Behind each of two joints in a robot arm sits a drive board, fed from a 48 V supply that gives up to 40 A. It needs a cover that people can touch and lean on, and that comes off for service. 400 a year.

Heights count along the joint's axis from where it crosses the housing's rim. The housing is a painted barrel, 130 mm outside and 120 mm inside. Its rim is cut on a plane that rises 15° toward 0°. The board is 116 mm across, its top at 24.1 mm, and plugs and wires need about 15 mm above that. Three posts with M3 threads, 8 mm deep, stand on a 96 mm circle at 60°, 180° and 300°, tops at 39.1 mm.

Dust and chips must not fall in at the joint. We also want a place for a round badge on the end.

A fault on this board could start a fire, so the cover is PC-ABS in a V0 grade. At 400 a year, every year, a mould is reasonable, and it gives a closed dome with bosses in one shot.

The wall is 3 mm with 1° of draft, and the outer edge is rounded by 8 mm for hands. The cap stands 2 mm outside the barrel at the rim's middle height; with the draft, that is 1.7 mm at the rim's highest point and 2.3 mm at its lowest. There its lip, 1.2 to 1.8 mm thick, laps 2.8 mm over the housing with 0.5 mm of play, so chips meet a step instead of an open gap.

Three bosses come down from the end to the posts, so that the countersunk M3 screws clamp plastic straight on the posts and don't bend the dome. For the same reason the ledge inside the lip stays 0.5 mm above the housing's rim. With no gap there, paint or tolerances could make the rim touch first, and the screws would bend the dome after all. The lip covers this gap, so chips have no straight way in. The outer end lies at 47 mm, which leaves 19.9 mm above the board. A groove 1.2 mm deep frames the badge, 54 mm across, and leaves 1.8 mm of wall.

CAD program (CadQuery, mm):

```python
"""Arm cap. The axis crosses the housing's rim at z = 54, so heights here are 54 mm more than in the text."""

from math import cos, radians, sin, tan
import cadquery as cq

CLEAR = {3: 3.4, 4: 4.5, 5: 5.5, 6: 6.6, 8: 9}
SUNK = 0.3  # countersunk heads lie this far under the cap's flat end

BALL = {6004: (20, 42, 12), 6005: (25, 47, 12), 6801: (12, 21, 5), 6803: (17, 26, 5), 6805: (25, 37, 7)}
SEAL_W = 4
BRAKE_PROUD = 13
BOARD_T = 1.6
POST_L = 30
POST_START = 60
SEAM_TILT, CAP_LIP, CAP_PROUD, CAP_PLAY, CAP_WALL, CAP_DRAFT, CAP_CORNER, CAP_BOSS = 15, 2.8, 2, 0.5, 3, 1, 8, 7.9
BADGE_GROOVE_W = 5.5
BADGE_GROOVE_H = 1.2

# axes 1 to 3: size 32 gear set
face, bearing_w, cup_l, spline_w = 70, 15, 24, 14
stack, overhang, ball = 23, 5.5, 6805
shield_t, brake_h, post_pcd = 10, 15, 96

z_bearing = -face + SEAL_W + 1
z_web = z_bearing + bearing_w
z_spline = z_web + cup_l
z_motor = z_spline + spline_w
z_ball = z_motor + 3
z_wall = z_ball + BALL[ball][2]
z_stack = z_wall + 1 + overhang
z_shield = z_stack + stack + overhang + 1.5
z_brake = z_shield + shield_t
z_reader = z_brake + brake_h
z_back = z_reader - BRAKE_PROUD
z_board = z_back + POST_L

r, seam = 65, 54
CAP_POST = 15


def below_seam(rise=0):
    """A block that fills the space under the tilted seam."""
    tilt = radians(SEAM_TILT)
    plane = cq.Plane(origin=(0, 0, seam + rise), xDir=(cos(tilt), 0, sin(tilt)), normal=(-sin(tilt), 0, cos(tilt)))
    return cq.Workplane(plane).rect(4 * r, 4 * r).extrude(-2 * r)


def cap_form(out, top, corner):
    """A drafted dome that stands out from the barrel by so much at the seam."""
    lean = tan(radians(CAP_DRAFT))
    dome = cq.Solid.makeCone(r + out + lean * seam, r + out - lean * (top - seam), top)
    return cq.Workplane(obj=dome).faces(">Z").edges().fillet(corner)


top = z_board + BOARD_T + CAP_POST + CAP_BOSS

shell = (
    cap_form(CAP_PROUD, top, CAP_CORNER)
    .cut(cap_form(CAP_PROUD - CAP_WALL, top - CAP_WALL, CAP_CORNER - CAP_WALL))
    .cut(below_seam(-CAP_LIP))
)

# the lip laps over the housing, and its ledge stays clear of the rim
housing = cq.Workplane("XY").circle(r + CAP_PLAY).extrude(top).intersect(below_seam(CAP_PLAY))
shell = shell.cut(housing)

# groove round the badge
groove = (
    cq.Workplane("XY", origin=(0, 0, top - BADGE_GROOVE_H))
    .circle(r / 2)
    .circle(r / 2 - BADGE_GROOVE_W)
    .extrude(BADGE_GROOVE_H)
)
shell = shell.cut(groove)

# screw bosses, blended into the ceiling
boss = cq.Solid.makeCone(3.8, 4.2, CAP_BOSS - 1)
bosses = (
    cq.Workplane("XY", origin=(0, 0, top - CAP_BOSS))
    .polarArray(post_pcd / 2, POST_START, 360, 3)
    .eachpoint(lambda loc: boss.moved(loc))
)
shell = (
    shell.union(bosses)
    .edges("%CIRCLE")
    .filter(lambda e: abs(e.Center().z - (top - CAP_WALL)) < 0.01 and e.radius() < 5)
    .fillet(CAP_WALL / 4)
)

# countersunk cap screws
result = (
    shell.faces(">Z")
    .workplane(origin=(0, 0, top))
    .polarArray(post_pcd / 2, POST_START, 360, 3)
    .cskHole(CLEAR[3], 2.24 * 3 + 2 * SUNK, 90, depth=CAP_BOSS)
)
```
